A spraying drone's tank is filled by hand many times a day, and this cap closes its neck. The datum is the cap's sealing face, z upwards. The neck has an outside thread M72 x 2 whose rim lies at z = -2 and which ends at z = -15; a flange below it begins at z = -19. A foam ring, 72.4 mm outside, seals between rim and cap. The cap also carries an umbrella valve with a 14 mm skirt, made for a 3 mm hole in a 3 mm wall, which lets air in as liquid leaves. A deck's edge passes 47 mm from the axis. Gloved, wet hands must turn it with about 2 N m. It meets pesticide and sun. 150 a year.

Wet gloves slip on a round rim, so I give the cap two wings, 26 mm long, 9 mm wide and 12 mm high. Their middles are 24 mm from the axis, so 2 N m needs about 42 N on each.

HDPE resists the spray liquids, and at 150 a year turning from bar is cheaper than a threaded mould. The bar must be black, stabilised with carbon black, because natural HDPE turns brittle in the sun. The wings and air holes are milled afterwards.

The cap is 80 mm across, which leaves 7 mm to the deck's edge. Its skirt reaches 17 mm down, 2 mm above the neck's flange, so the cap tightens on the seal and never on the flange. Above the thread a 4 mm relief of 72.6 mm bore centres the foam ring.

The top is 3 mm thick to suit the valve. Two 3 mm air holes lie 4 mm either side of the valve's hole, fully under its skirt.

CAD program (CadQuery, mm):

```python
"""Filler cap. z = 0 where the seal lies."""

import cadquery as cq

NECK_THREAD = 72


def spun(profile):
    """The half section (radius, z) of a turned piece."""
    return cq.Workplane("XZ").polyline(profile).close().revolve(360, (0, 0, 0), (0, 1, 0))


CAP_R, CAP_SKIRT, CAP_TOP, VENT_D = 40, 17, 3, 3
VENT_HOLES = [(0, -4), (0, 4)]  # air comes in here, past the valve's umbrella
WING_R, WING_W, WING_H = (11, 37), 9, 12  # two wings for a wet glove
CAP_OUT = [(CAP_R - 0.5, -CAP_SKIRT), (CAP_R, 0.5 - CAP_SKIRT), (CAP_R, CAP_TOP - 1.5), (CAP_R - 1.5, CAP_TOP)]

r = NECK_THREAD / 2
cap = spun([*CAP_OUT, (VENT_D / 2, CAP_TOP), (VENT_D / 2, 0), (r + 0.3, 0), (r + 0.3, -4), (r, -4), (r, -CAP_SKIRT)])

wings = (
    cq.Workplane("XY", origin=(0, 0, CAP_TOP))
    .pushPoints([(-sum(WING_R) / 2, 0), (sum(WING_R) / 2, 0)])
    .slot2D(WING_R[1] - WING_R[0], WING_W)
    .extrude(WING_H)
)
vents = cq.Workplane("XY").pushPoints(VENT_HOLES).circle(VENT_D / 2).extrude(CAP_TOP)

result = cap.union(wings).cut(vents)
```
